A battery chassis slides into a tube with a clear bore of 200 mm. This part closes each end of the chassis; one pattern must serve both ends, four a year. Datum: tube axis, x sideways, y up.

- Four M6 rods at (±74, ±44) hold the chassis together.
- At the rear, four M6 screws at (±40.7, ±23.5) tie it to the tube's closure.
- Four runners, 12 mm wide, have their inner faces 87.5 mm from the axis at 15°, 165°, 250° and 290°. Each is held by a radial M4 screw.
- An electronics deck rests at y 52; at the front, M4 screws hold it from above at x ±52.
- At the front, weights sit on M5 screws at (±51, ±21).
- A leak probe has an M3 screw at (-9, -91.5).

The chassis weighs 17.5 kg. Hoisted on end with a snatch of two, it pulls 350 N along the axis. Dry air.

The radial runner screws and the deck screws thread into the plate's edge, and that sets the thickness. In 7.94 mm plate an M4 thread keeps almost 2 mm of metal on each side. The same plate takes the 350 N between rods and closure screws. I choose 6061-T6, which holds threads well.

The outline is a 194 mm circle, 3 mm clear of the bore all round, cut flat at y 52 for the deck. Four notches 12.2 mm wide seat the runners, so these alone touch the tube.

The laser cuts the outline, notches and windows; drilling and tapping follow. Two windows, 56 x 76 mm in the centre and 36 x 28 mm below, save about 0.1 kg.

Both ends get every hole. The few that one end leaves unused cost less than a second pattern.

The model, in CadQuery:

```python
"""End disc."""

import math
import cadquery as cq

POST_R = 47
POST_ANGLES = (30, 150, 210, 330)
DISC_D = 194
DISC_TOP = 52
END_DISC_T = 7.94
RODS = [(y, z) for y in (-74, 74) for z in (-44, 44)]
END_WINDOW = (56, 76)
RUNNER_W = 12
RUNNER_R = 99.5
RUNNER_ANGLES = (15, 165, 250, 290)
RUNNER_PLAY = 0.2
BAY_WEIGHTS = [(y, z) for y in (-51, 51) for z in (-21, 21)]  # on the front end disc
TRAY_SCREW_Y = 52
PROBE_SCREW = (-9, -91.5)
PITCH = {3: 0.5, 4: 0.7, 5: 0.8, 6: 1, 8: 1.25, 14: 1, 16: 1.5, 25: 1.5}
CLEAR = {3: 3.4, 4: 4.5, 5: 5.5, 6: 6.6, 8: 9, 16: 16.5, 25: 25.5}


def polar(r, angle):
    return (r * math.cos(math.radians(angle)), r * math.sin(math.radians(angle)))


def tapped_hole(point, way, d, depth):
    """Blind, drilled two pitches deeper than its thread."""
    seat = cq.Plane(origin=point, normal=way)
    thread = cq.Workplane(seat).circle(d / 2).extrude(-depth)
    drill = cq.Workplane(seat).circle((d - PITCH[d]) / 2).extrude(-(depth + 2 * PITCH[d]))
    return thread.union(drill)


def window(width, height):
    return cq.Workplane("XY").box(width, height, 2 * END_DISC_T).edges("|Z").fillet(12)


POSTS = [polar(POST_R, a) for a in POST_ANGLES]
DISC_THREAD_L = 10
NOTCH_R0, NOTCH_W = RUNNER_R - RUNNER_W, RUNNER_W + RUNNER_PLAY

above_top = (
    cq.Workplane("XY")
    .box(2 * DISC_D, DISC_D, 2 * END_DISC_T, centered=(True, False, True))
    .translate((0, DISC_TOP, 0))
)
notch = (
    cq.Workplane("XY")
    .box(2 * RUNNER_W, NOTCH_W, 2 * END_DISC_T, centered=(False, True, True))
    .translate((NOTCH_R0, 0, 0))
)

disc = (
    cq.Workplane("XY")
    .circle(DISC_D / 2)
    .extrude(END_DISC_T / 2, both=True)
    .cut(above_top)
    .cut(window(*END_WINDOW))
    .cut(window(36, 28).translate((0, -66, 0)))
)

for s in (1, -1):
    disc = disc.cut(tapped_hole((s * TRAY_SCREW_Y, DISC_TOP, 0), (0, 1, 0), 4, DISC_THREAD_L))

for a in RUNNER_ANGLES:
    disc = disc.cut(notch.rotate((0, 0, 0), (0, 0, 1), a))
    disc = disc.cut(tapped_hole((*polar(NOTCH_R0, a), 0), (*polar(1, a), 0), 4, DISC_THREAD_L))

disc = (
    disc.faces(">Z")
    .workplane(origin=(0, 0, 0))
    .pushPoints(RODS + POSTS)
    .hole(CLEAR[6])
    .pushPoints([PROBE_SCREW])
    .hole(3)
    .pushPoints(BAY_WEIGHTS)
    .hole(5)
)

result = disc
```
